- Hangs a servo upright under a steel plate, so that it can drive a shaft coming down through the plate.
- Datum: the plate's underside, on the shaft's axis.
- Servo: 46.5 x 28.5 x 34, output face 14 below the datum, bottom 48 below. Its body is centred 12 to the right of the axis. Four M3 threads in its bottom, 40 x 22 apart, centred on the body.
- Plate: M3 threads, 82 x 18 apart, on the same centre.
- The servo must be able to shift a little sideways, to find the shaft's line through a loose coupling.
- Room: 18 behind the axis (a lock), 27 ahead (a steel bar).
- Load: 3 N m at stall, and the servo's 82 g.
- 40 a year. The servo has to come out from below.

A hat of folded sheet does this in one piece: a floor under the servo, two walls, and two flanges against the plate. I use 2 thick aluminium 5052, which folds at an inside radius of 2. Laser cutting makes blank and holes together.

The hat is 50 high, which is the servo's bottom at 48 plus the floor. Between the walls there are 58, so the 46.5 body drops in with almost 6 to spare at each end. The strip is 32 wide and stays inside the 18 behind the axis.

Stall torque pushes the walls along their width, where they are stiff: 50 N × 48 over 341 mm³ is 7 MPa.

All eight holes are 3.4 for M3. The play in the flanges lets the coupling centre the servo before those screws are tightened. With them out, hanger and servo come down together.

CAD program (build123d, mm):

```python
"""Servo hanger. A hat of sheet. The coupling (DOG) centres the servo before the screws in the flanges are tightened.

Origin: the middle of the floor's underside, 50 below the plate's underside and 12 to the right of the shaft's axis; x is ahead, y left, z up.
DOG_TOP and TURN_SERVO_Z count from the top of the plate, which is 4 thick.
"""

from build123d import *

CLEAR = {2: 2.4, 3: 3.4, 4: 4.5, 6: 6.6, 8: 9}
NECK_PLATE_T = 4
HANGER_W, HANGER_T, HANGER_R, HANGER_SPAN, HANGER_L, HANGER_PITCH = 32, 2, 2, 60, 94, (18, 82)
DOG_L = 9
DOG_TOP = -7
SERVO_L = 46.5
SERVO_H = 34
SERVO_AXIS = 11.25
SERVO_HOLES = [(x, y) for x in (8, -32) for y in (-11, 11)]
HORN_T = 2


def seat(point, way):
    """The place of a screw: under its head, z pointing out of the work."""
    return Plane(point, z_dir=way).location


def grid(pitch, at=(0, 0)):
    """The corners of a rectangular hole pattern."""
    return sorted({(at[0] + i * pitch[0] / 2, at[1] + j * pitch[1] / 2) for i in (-1, 1) for j in (-1, 1)})


def on(points, z, down=False):
    """Seats at these points of a level face."""
    return [seat((x, y, z), (0, 0, -1 if down else 1)) for x, y in points]


def drill(places, d, depth, above=0):
    """Holes in the part that is being built, from above each place down to depth under it."""
    with Locations(*[place * Pos(0, 0, (above - depth) / 2) for place in places]):
        Cylinder(d / 2, depth + above, mode=Mode.SUBTRACT)


TURN_SERVO_Z, SHELF_Y = DOG_TOP - DOG_L - HORN_T, SERVO_AXIS - SERVO_L / 2
HANGER_H = SERVO_H + HANGER_T - TURN_SERVO_Z - NECK_PLATE_T
TURN_SERVO_SCREWS = [(-y, x - SHELF_Y) for x, y in SERVO_HOLES]  # in the hanger's floor

half = [(HANGER_L / 2, HANGER_H - HANGER_T / 2), (HANGER_SPAN / 2, HANGER_H - HANGER_T / 2), (HANGER_SPAN / 2, HANGER_T / 2)]
with BuildPart() as hanger:
    with BuildSketch(Plane.YZ):
        with BuildLine():
            FilletPolyline(*half, *[(-y, z) for y, z in half[::-1]], radius=HANGER_R + HANGER_T / 2)
        trace(line_width=HANGER_T)
    extrude(amount=HANGER_W / 2, both=True)
    drill(on(TURN_SERVO_SCREWS, HANGER_T) + on(grid(HANGER_PITCH), HANGER_H), CLEAR[3], HANGER_T)

result = hanger.part
```
